The drive wheel's tyre needs a body to sit on. The tread is polyurethane, bonded to a seat 190 mm in diameter and 76 mm wide.

Measure from the wheel's middle plane, positive toward the gear case. The shaft ends in a flange of 104 mm, whose outer face lies at −20, with six M10 threads on an 80 mm circle. A spigot of 49.96 mm stands 10 mm out from that face. The gear case's nose, 94 mm across, begins at −4; beyond +41 the case widens to 180 mm.

The wheel bears 10.8 kN. The parking brake can put 480 N m through it. Fitters change it from the outer side with the truck jacked up. Quantity: 150 a year, plus spares.

The gear case reaches inside the wheel, so the body is a cup: a rim with its web near the outer side. The web is 12 mm thick and lies against the flange at −20. Behind it a hollow of 164 mm is open toward the case and clears both flange and nose. That leaves a rim 13 mm thick under the tread.

A 50 mm bore centres the wheel on the spigot, and six 11 mm holes take the M10 screws. At 480 N m each has to hold 480 / 0.04 / 6 = 2 kN by friction, which an M10 does easily. All six are reached from outside.

Cast iron suits the steady load and machines quickly. At this volume it is turned from continuous-cast bar; a pattern for a near-net casting would save chips but has few wheels to pay for it. Every surface that matters is round, so only the screw holes need a jig.

The model, in build123d:

```python
"""Wheel centre."""

import math
from functools import cache
from build123d import *

UP = (0, 0, 1)
CLEARANCE = {3: 3.4, 4: 4.5, 5: 5.5, 6: 6.6, 8: 9, 10: 11, 12: 13.5, 16: 17.5}
WHEEL_W = 76
RIM_D = 190
WHEEL_PCD = 80


def ring_of(count, pcd, start=0):
    """Points spaced evenly round a pitch circle."""
    return [(pcd / 2 * math.cos(math.radians(start + 360 * k / count)), pcd / 2 * math.sin(math.radians(start + 360 * k / count))) for k in range(count)]


def at_z(points, z, x=0, y=0):
    return [(x + u, y + v, z) for u, v in points]


WHEEL_HOLES = ring_of(6, WHEEL_PCD, 30)


def boss(points, way, d, length, mode=Mode.ADD):
    with Locations(*[Plane(p, z_dir=way) for p in points]):
        Cylinder(d / 2, length, align=(Align.CENTER, Align.CENTER, Align.MIN), mode=mode)


def drill(points, way, d, depth):
    boss(points, way, d, depth, Mode.SUBTRACT)


def outline(points, plane=Plane.XY):
    """A polygon; a third number rounds that corner."""
    with BuildSketch(plane) as sketch:
        Polygon(*[p[:2] for p in points], align=None)
        for x, y, r in (p for p in points if len(p) > 2):
            fillet(sketch.vertices().sort_by_distance((x, y, 0))[0], r)
    return sketch.sketch


def turned(points, edge=0.5):
    """The half section (r, z) of a round piece, every square outside corner chamfered as a lead-in."""
    area = sum(a[0] * b[1] - b[0] * a[1] for a, b in zip(points, points[1:] + points[:1]))
    corners = []
    for before, here, after in zip(points[-1:] + points[:-1], points, points[1:] + points[:1]):
        a, b = Vector(here) - Vector(before), Vector(after) - Vector(here)
        if edge and here[0] and abs(a.dot(b)) < 1e-6 and a.cross(b).Z * area > 0 and min(a.length, b.length) >= 3 * edge:
            corners += [tuple(Vector(here) - a.normalized() * edge)[:2], tuple(Vector(here) + b.normalized() * edge)[:2]]
        else:
            corners.append(here)
    return outline(corners, Plane.XZ)


@cache
def make_wheel_centre():
    w = WHEEL_W / 2
    with BuildPart() as part:
        revolve(turned([(25, -32), (78, -32), (78, -w), (RIM_D / 2, -w), (RIM_D / 2, w), (82, w), (82, -20), (25, -20)], 1), Axis.Z)
        drill(at_z(WHEEL_HOLES, -32), UP, CLEARANCE[10], 12)
    return part.part


result = make_wheel_centre()
```
